Design the small gear on the motor of a turning phone dock. It walks round a fixed gear and so turns the dock.

Datum: the tip of the motor shaft, which points down.
- Shaft: 3.0 mm diameter, with a flat leaving 2.5 mm over the first 8 mm.
- Fixed gear: acetal, 60 teeth, module 0.5, 20° pressure angle, profile shift −0.3, on 18 mm centres. Its teeth run from 0.5 below the datum to 2.7 above.
- The ratio is 5 to 1.
- Room: 4.2 mm radius, up to the motor's screw heads at 7.3 above the datum. The base's floor is 0.5 below it.

It turns at 50 rpm with up to 20 mN m in normal use. When a user forces the dock round, an overload clutch limits it to about 36 mN m. It must go on without glue or a screw. 50,000 a year.

A ratio of 5 gives 12 teeth. Unshifted, so few teeth would be undercut; a shift of +0.3 avoids that, and matches the gear's −0.3 so that the centres stay at 18 mm.

PA6 is moulded in one piece and runs well against acetal. The teeth are 3.2 mm wide, of which 2.7 mesh. At 36 mN m the tooth force is 36 / 3 = 12 N. If one tooth took it all at its tip, the root would see about 51 MPa. That is acceptable as a rare load, but should be tested; normal running gives little over half of it at most.

The bore has the shaft's flat, which carries the torque, and is 0.06 mm tight on diameter so that it stays on. A 5.6 mm hub lengthens the grip to about 6.3 mm, and a cone at its end leads the shaft in. Should it creep down, the floor stops it after 0.5 mm, still in mesh.

The model, in build123d:

```python
"""Pinion."""

from math import acos, cos, degrees, pi, radians, sin, tan
from build123d import *

draft = 0.8  # degrees, on hidden faces
module = 0.5
pinion_teeth = 12
shift = 0.3
backlash = 0.14
pinion_face = 3.2
pinion_l = 6.6
pinion_hub = 5.6
shaft_d = 3.0
shaft_flat = 2.5
UP = (Align.CENTER, Align.CENTER, Align.MIN)


def rise(length, angle):
    return length * tan(radians(angle))


def polar(r, angle):
    return r * cos(radians(angle)), r * sin(radians(angle))


def peg(x, y, z0, z1, r, angle=draft, mode=Mode.ADD):
    """A drafted boss or hole from z0 to its narrow end at z1, where its radius is r."""
    wide = r + rise(abs(z1 - z0), angle)
    with Locations((x, y, min(z0, z1))):
        Cone(*((wide, r) if z1 > z0 else (r, wide)), abs(z1 - z0), align=UP, mode=mode)


def gear_outline(teeth, moved, z):
    """Involute teeth of 20 degrees, one of them on +X."""
    pitch, alpha = module * teeth / 2, radians(20)
    base, tip, root = pitch * cos(alpha), pitch + module * (1 + moved), pitch - module * (1.25 - moved)
    involute = lambda a: tan(a) - a
    half = lambda r: degrees((module * (pi / 2 + 2 * moved * tan(alpha)) - backlash / 2) / (2 * pitch) + involute(alpha) - involute(acos(min(base / r, 1))))
    start = max(base, root)
    flank = (start, (start + tip) / 2, tip)
    with BuildSketch(Plane.XY.offset(z)) as s:
        with BuildLine():
            for a in (k * 360 / teeth for k in range(teeth)):
                for side in (-1, 1):
                    ThreePointArc(*[polar(r, a + side * half(r)) for r in flank])
                    if root < base:
                        Line(polar(root, a + side * half(base)), polar(base, a + side * half(base)))
                Line(polar(tip, a - half(tip)), polar(tip, a + half(tip)))
                Line(polar(root, a + half(start)), polar(root, a + 360 / teeth - half(start)))
        make_face()
    return s.sketch


with BuildPart() as p:
    extrude(gear_outline(pinion_teeth, shift, 0), pinion_face, dir=(0, 0, 1))
    peg(0, 0, pinion_face, pinion_l, pinion_hub / 2)
    with BuildSketch():
        Circle(shaft_d / 2 - 0.03)
        with Locations((shaft_flat - shaft_d / 2 - 0.02, 0)):
            Rectangle(2, 4, align=(Align.MIN, Align.CENTER), mode=Mode.SUBTRACT)
    extrude(amount=pinion_l, mode=Mode.SUBTRACT)
    with Locations((0, 0, pinion_l - 0.8)):
        Cone(0.95, 1.75, 0.8, align=UP, mode=Mode.SUBTRACT)

result = p.part
```
